- This shaft passes torque from a keyed wheel to the last gear of a robot's wrist.
- Datum: the end of the shaft at its first bearing.
- Bearings: two taper rollers with 25 mm bores, 15 mm wide; their outer ends are at 0 and 104 mm.
- Last gear: 47 teeth, module 4, 25°, profile shift −0.3. It lies from 16 to 62 mm, at a centre distance of 120 mm.
- Driving wheel: 44 mm bore, from 63 to 89 mm, with a key of 8 × 7 × 16 mm sunk 4 mm into the shaft.
- A fixed 10 mm adjusting spindle runs through the shaft from end to end and must not touch it.
- Torque: 314 Nm rated and 747 Nm peak, both ways.
- Gear oil, 5 to 50 °C.
- One per robot, 1,500 a year.

At 120 mm and module 4 the pair has 60 teeth, which leaves 13 for this shaft. A separate ring this small would be thin over a keyway, so I cut the teeth from the solid. A shift of +0.3 thickens its teeth.

They carry 747 / 0.026 = 29 kN at peak. The steel is 16MnCr5, turned, hobbed and case-hardened, with journals, seat and flanks ground. The toothed part is 48 mm long and overlaps the gear by 1 mm at each end.

The wheel's seat is 44.06 mm, just under the 44.4 mm root of the teeth, so the hob runs out above it. The 0.06 mm of interference holds about 1,050 Nm at a friction of 0.12. A keyway is milled there too.

A 12 mm hole, drilled from both ends, clears the spindle by about 1 mm.

The part in CadQuery (millimetres):

```python
"""Axis 5 second shaft."""

import math
import cadquery as cq

SNUG = 0.016
SHRUNK = 0.06
SET = 0.02  # eccentric sleeves set the slow meshes of the wrist to twice this play at 20 C; half of it is left at 5 C
MODULE, TEETH, SHIFT, SLOPE = 4, 13, 0.3, math.radians(25)
TIP = round(MODULE * (TEETH + 2 + 2 * SHIFT), 2)
JOURNAL = 25
WHEEL_5B_SEAT = 44
SHAFT_BORE = 12
KEY, KEY_DEPTHS = (8, 7, 16), (4, 3.3)  # DIN 6885 A; in the shaft and in the hub
JOURNAL_LENGTH, GEAR_LENGTH, SEAT_LENGTH = 15, 48, 26
EDGE = 0.4

LENGTH = 2 * JOURNAL_LENGTH + GEAR_LENGTH + SEAT_LENGTH
SEAT_START = JOURNAL_LENGTH + GEAR_LENGTH


def polar(r, turn):
    return r * math.cos(turn), r * math.sin(turn)


def teeth(plane):
    """The outline of involute teeth, of which one points along +x."""
    pitch = MODULE * TEETH / 2
    base, root, tip = pitch * math.cos(SLOPE), pitch - MODULE * (1.25 - SHIFT), TIP / 2
    half = (MODULE * (math.pi / 2 + 2 * SHIFT * math.tan(SLOPE)) - SET) / (2 * pitch) + math.tan(SLOPE) - SLOPE

    def flank(k, r, hand):
        roll = math.acos(min(base / r, 1))
        return polar(r, 2 * math.pi * k / TEETH + hand * (half - math.tan(roll) + roll))

    sketch = plane.moveTo(*flank(0, root, -1))
    for k in range(TEETH):
        if k:
            sketch = sketch.lineTo(*flank(k, root, -1))
        sketch = (
            sketch.lineTo(*flank(k, base, -1))
            .threePointArc(flank(k, (base + pitch) / 2, -1), flank(k, pitch, -1))
            .threePointArc(flank(k, (pitch + tip) / 2, -1), flank(k, tip, -1))
            .threePointArc(flank(k, tip, 0), flank(k, tip, 1))
            .threePointArc(flank(k, (pitch + tip) / 2, 1), flank(k, pitch, 1))
            .threePointArc(flank(k, (base + pitch) / 2, 1), flank(k, base, 1))
            .lineTo(*flank(k, root, 1))
        )
    return sketch.close()


journals = (
    cq.Workplane("XY")
    .circle((JOURNAL + SNUG) / 2)
    .extrude(LENGTH)
    .faces("<Z or >Z")
    .edges()
    .chamfer(EDGE)
)

pinion = teeth(cq.Workplane("XY", origin=(0, 0, JOURNAL_LENGTH))).extrude(GEAR_LENGTH)

wheel_seat = (
    cq.Workplane("XY", origin=(0, 0, SEAT_START))
    .circle((WHEEL_5B_SEAT + SHRUNK) / 2)
    .extrude(SEAT_LENGTH)
    .faces(">Z")
    .edges()
    .chamfer(EDGE)
)

# The way of the spindle
spindle_way = cq.Workplane("XY").circle(SHAFT_BORE / 2).extrude(LENGTH)

keyway = (
    cq.Workplane("YZ", origin=(WHEEL_5B_SEAT / 2 - KEY_DEPTHS[0], 0, SEAT_START + SEAT_LENGTH / 2))
    .slot2D(KEY[2], KEY[0], 90)
    .extrude(5)
)

result = journals.union(pinion).union(wheel_seat).cut(spindle_way).cut(keyway)
```
